When power fails, a spring lifts a hard steel pin, 6.94 mm across and 7 mm long, by 2.5 mm into the path of a turning four-armed star, and this part must keep the pin upright when an arm strikes it from either side with about 18 N, plus the shock. It stands in a 9.5 mm hole, 6.5 mm deep, in an aluminium plate; from the hole's floor, the pin's foot rises from 0 to 2.5 mm and the star turns between 7.5 and 9.5 mm. The star's axis is 19 mm from the pin's, and its arms reach 17.4 mm. There is no oil, and 9,000 are needed a year.

Aluminium alone would be dented by the pin, and its hole ends 1 mm below the star. So this is a steel sleeve, 10 mm long, which stands 3.5 mm out of the plate and backs the pin over the full height of the star.

The arms must still get at the pin. Above 6.5 mm the sleeve is cut away on the star's side, up to 1 mm short of the pin's axis. What remains starts 18 mm from the star's axis, beyond the arms' reach, and extends just past the pin's middle on both sides. A blow from either direction therefore presses the pin against a wall.

The bore is 7 mm, for 0.06 mm of play. The outside is 9.4 mm, so a thin layer of adhesive fixes the sleeve in the plate. It is turned from 42CrMo4, milled open, hardened against dry wear and ground.

The model, in build123d:

```python
"""Small brake guide."""

import math
from build123d import *

WRIST_STEP = 94.65
BOND = 0.1
SPIGOT_L = 6.5
GEAR_RECESS = 1
GENERATOR_STOP = 2
STAR_GAP = 1
STAR_T = 2
FACING_T = 0.5
PRESSURE_T = 0.8
CLUTCH_H = 0.9
NUT_TRAVEL = 0.5
PIN_D = 7
PIN_SUNK = 6.5
ROD_D = 2
PIN_GUIDE_L = 10
SHAFT_END, RING_FACE, BOARD_GAP, BOARD_T = 8, 10.5, 14, 1.6  # above the bearing plate
TUBE_BEARING_W = 4
GUIDE_WALL = 2.2
PEG_ANGLES = (90, 210, 330)
LOWER_POST = 18
LONG_POST = 14


def tan(angle):
    return math.tan(math.radians(angle))


def polar(r, angle, z=0):
    return r * math.cos(math.radians(angle)), r * math.sin(math.radians(angle)), z


class Module:
    """The sizes of one joint module. Its axis is z, with the output below and the cap above; its port looks along +x."""

    def __init__(self, **sizes):
        vars(self).update(sizes)
        self.r = self.d / 2
        self.coupling_angles = [side * self.coupling_step * k for side in (1, -1) for k in range(1, self.coupling_screws // 2 + 1)]
        self.rim_top = self.rim_t - self.out
        self.skirt = self.rim_top + self.washer_t + self.spanner_room
        self.gear_face = self.rim_top - GEAR_RECESS
        self.generator_top = self.gear_face + 2 * self.spline_t + 0.5
        self.gear_back = self.gear_face + self.gear_l
        self.groove_d = self.o_ring + 2 * self.o_cord + 0.5 - self.groove_w
        self.seal_floor = self.gear_back + self.seal_w + 0.5
        self.front_bearing = self.seal_floor + 1
        self.hub_top = self.front_bearing + self.bearing_w
        self.rib_top = self.gear_back + 3 * self.screw + 2.5
        self.stack_top = self.stack_at + self.stack_l
        self.rear_bearing = self.plate_at - self.plate_sunk
        self.plate_top = self.plate_at + self.plate_t + LOWER_POST - BOARD_GAP
        self.star_at = self.plate_top + STAR_GAP
        self.star_top = self.star_at + STAR_T
        self.pressure_at = self.star_top + FACING_T
        self.nut_at = self.pressure_at + PRESSURE_T + CLUTCH_H
        self.thread_at = self.nut_at - NUT_TRAVEL
        self.shaft_start, self.shaft_end = self.gear_face + GENERATOR_STOP, self.plate_top + SHAFT_END
        self.ring_face = self.plate_top + RING_FACE
        self.ring_seat, self.ring_hub, self.board_hole = self.tube_d - 0.6, self.tube_d + 4, self.tube_d + 2
        self.shaft_bearing = self.journal, self.bearing_d, self.bearing_w
        self.tube_bearing = self.tube_journal, self.tube_bearing_d, TUBE_BEARING_W
        self.pegs = [polar((self.tube_bearing_d + GUIDE_WALL) / 2, angle) for angle in PEG_ANGLES]
        self.board_at = self.plate_top + BOARD_GAP
        self.board_top = self.board_at + BOARD_T
        self.spigot_end = -self.out - SPIGOT_L
        self.top = self.seat + self.r * tan(self.slope)
        self.port_face = Location(Plane((self.port, 0, 0), x_dir=(0, 0, 1), z_dir=(1, 0, 0)))
        self.cap_seat = Pos(0, 0, self.seat) * Rot(0, -self.slope, 0)


SMALL = Module(
    name="Small", d=75, out=47.5, port=WRIST_STEP - 47.5, seat=24, slope=22, blend=21,
    crown=58, dome=2, lean=0, taper=1.3, corner_w=9, corner_h=(10, 7), post_r=29,
    posts={60: LONG_POST, 180: LONG_POST, 300: LONG_POST},
    slide_h=2.3, band_d=72.8,
    wall=2.8, web=4, sleeve_d=56, rib_w=6.5, port_rib_w=6.2,
    screw=3, coupling_d=61, coupling_screws=8, coupling_step=36, twist=14, pilot=53, rim_d=70.6, rim_t=2.5,
    hex_af=5.5, hex_h=2, washer_d=7, washer_t=0.5, coupling_l=8, spanner_room=3.5,
    gear_size=14, gear_d=70, gear_l=23.5, gear_pilot=50, outer_d=64, outer_screws=8, inner_d=44, inner_screws=8,
    outer_l=20, inner_l=16, outer_ring_l=14, race_d=53, spline_t=6, teeth_d=36, hat_t=2.4,
    o_ring=54, o_cord=1.5, groove_w=2, groove_h=1.15,
    journal=17, shaft_d=20, shaft_bore=14, bearing="6803", bearing_d=26, bearing_w=5, seal_d=23, seal_w=3, generator_bore=16,
    wave_t=0.2, preload=25, clutch_waves=3, clutch_t=0.3, clutch=43, facing_d=22, nut_d=26,
    stator_d=50, stator_bore=30, stack_at=-9, stack_l=13, coil_h=3,
    plate_at=9, plate_t=2.5, plate_sunk=1, plate_d=66, plate_hub=51, brake_r=19, pin_guide_d=9.5, star_d=26, star_arm=5, tie_r=21.5, studs=(),
    tube_d=13, tube_bore=10, tube_bearing_name="6701", tube_journal=12, tube_bearing_d=18, bundle=3.4, finger_h=11,
    output_ring=24, motor_ring=32, board_d=66, notch_at=23, port_notch=22, leads_notch=11,
    rated=14, peak=28, motor="0.125 Nm/A, 0.3 Nm rated, 0.8 Nm peak", leads=(22, 2.4, 50),
    port_tail=42, tube_tail=27,
    grams=dict(flexspline=47, outer=134, inner=124, spline=40, generator=36, stator=150, rotor=32, bearing=4, tube_bearing=1.5, seal=2, motor_ring=15, output_ring=5))


def corners(profile):
    """The (radius, z) points of a closed profile of (diameter, z) or (diameter, z, chamfer)."""
    points, result = [Vector(p[0] / 2, p[1]) for p in profile], []
    for k, point in enumerate(points):
        if len(profile[k]) > 2:
            result += [point + (other - point).normalized() * profile[k][2] for other in (points[k - 1], points[(k + 1) % len(points)])]
        else:
            result.append(point)
    return [(p.X, p.Y) for p in result]


def section(profile):
    """The half section of a turned piece."""
    with BuildSketch(Plane.XZ) as sketch:
        Polygon(*corners(profile), align=None)
    return sketch.sketch


def brake_guide_profile(j):
    d = j.pin_guide_d - BOND
    return [(PIN_D, 0), (d, 0, 0.3), (d, PIN_GUIDE_L, 0.1), (PIN_D, PIN_GUIDE_L, 0.3)]


j = SMALL

with BuildPart() as piece:
    revolve(section(brake_guide_profile(j)), Axis.Z)
    with Locations((0, -ROD_D / 2, PIN_SUNK)):
        Box(2 * j.pin_guide_d, j.pin_guide_d, PIN_GUIDE_L, align=(Align.CENTER, Align.MAX, Align.MIN), mode=Mode.SUBTRACT)

result = piece.part
```
